- Sits between a steel end cap and a ceramic tube in a vacuum interrupter, at each end, and makes that joint vacuum-tight for 20 years.
- Ceramic end face: flat, 52 mm bore, 64 mm outside. It shrinks about 8 millionths per kelvin.
- Cap rim on the other side: flat, 57.6 mm inside, 60 mm outside, on the same axis. It shrinks about 18 millionths per kelvin.
- A brazing wire ring of 60 mm bore lies round the cap and needs a ledge to melt onto.
- Joined in a vacuum furnace near 820 °C, then cooled to room temperature. The ceramic must not crack.
- Loads in service: the atmosphere on the cap, about 290 N, and a side pull of 200 N at a point up to 140 mm away, so 28 N·m.
- It must not overhang the ceramic.
- 60,000 a year.

The cap shrinks more than the ceramic: 10 × 10⁻⁶ × 800 × 59 = 0.47 mm on diameter. Something soft has to yield between them. Annealed copper does, and the oxygen-free grade gives off little gas in the furnace.

The ring is a flat washer 1 mm thick, 63 mm outside and 54 mm inside. That leaves a 1.5 mm ledge outside the cap for the braze fillet and 1.8 mm of web inside it. The outer edge stays 0.5 mm within the ceramic's.

In service the atmosphere puts 290 / 222 = 1.3 N/mm² on the ring under the cap's rim. The side pull adds at most 28,000 / (π × 29.4² × 1.2) = 8.6 N/mm². Soft copper yields only near 50 N/mm², so it is strong enough. A compound die pierces and blanks it in one stroke, which keeps the two edges concentric and the ring flat.

The part in FreeCAD (millimetres):

```python
"""Seal ring."""

import FreeCAD as App
import Part
from FreeCAD import Vector

RING_D = 63
RING_T = 1
RING_HOLE = 54

ring = Part.makeCylinder(RING_D / 2, RING_T)
hole = Part.makeCylinder(RING_HOLE / 2, RING_T)

result = ring.cut(hole)
Part.show(result)
```
